- Joins an engraving bit to the shaft of a small spindle motor.
- The shaft is 5 mm across and stands 16 mm out of the motor's boss.
- The bit has a 3.175 mm shank and is 30 mm long overall. At least 18 mm of it must stay free below.
- Speed 9,000 rpm, peak torque 0.12 N m, side force 20 N at the tip.
- Users change bits often, with a small hex key, and may take the sleeve off to fit a chuck.
- It should run true and balanced. 5,000 a year.

Two different shafts in line need two bores in line, and a lathe makes both in one chucking. Free-cutting brass C360 turns, reams and taps quickly.

The sleeve is 9 mm across and 22 mm long. Its upper bore is 13 mm deep for the motor's shaft. The bit goes 9 mm in from below and leaves 21 mm free. Both bores are reamed only 0.03 mm over their shafts, because that play shows as runout at the tip.

M3 set screws hold each shaft, 4 mm from either end. The holes are tapped right through, so the screws sit in opposite pairs and balance each other at speed. Around the motor's shaft the wall is 2 mm, which is four turns of M3 thread. A collet would grip truer, but it costs more parts.

The sleeve is weakest at the lower set screws' holes, 25 mm above the tip. A 20 N side force bends it there with 500 N mm, or about 15 MPa, which is little for brass.

CAD program (OpenSCAD, mm):

```openscad
// Tool sleeve.

$fn = 96;

LEAD_IN = 0.5;
SHAFT_D = 5;
SLEEVE_D = 9;
SLEEVE_L = 22;
SLEEVE_DEEP = 13;
SLEEVE_SET = 4;
BIT_D = 3.175;

BORE_PLAY = 0.03;
BORE_EDGE = 0.3;
REAM_STOCK = 0.2;
REAM_SHORT = 0.6;

SLEEVE_SETS = [SLEEVE_L - SLEEVE_SET, SLEEVE_SET];

function lean(depth, angle) = depth * tan(angle);

// A sleeve with two reamed bores; the large one enters from the top and ends in its drill's point.
module stepped_sleeve(d, length, small, large, deep) {
    r = d / 2;
    a = (small + BORE_PLAY) / 2;
    b = (large + BORE_PLAY) / 2;
    drill = (large - REAM_STOCK) / 2;
    floor_z = length - deep - REAM_SHORT;

    rotate_extrude()
        polygon([
            [a + BORE_EDGE, 0],
            [r - LEAD_IN, 0],
            [r, LEAD_IN],
            [r, length - LEAD_IN],
            [r - LEAD_IN, length],
            [b + BORE_EDGE, length],
            [b, length - BORE_EDGE],
            [b, length - deep],
            [drill, length - deep],
            [drill, floor_z],
            [a, floor_z - lean(drill - a, 31)],
            [a, BORE_EDGE]
        ]);
}

difference() {
    stepped_sleeve(SLEEVE_D, SLEEVE_L, BIT_D, SHAFT_D, SLEEVE_DEEP);
    for (z = SLEEVE_SETS)
        translate([0, 0, z])
            rotate([0, 90, 0])
                cylinder(d = 3, h = 2 * SLEEVE_D, center = true);
}
```
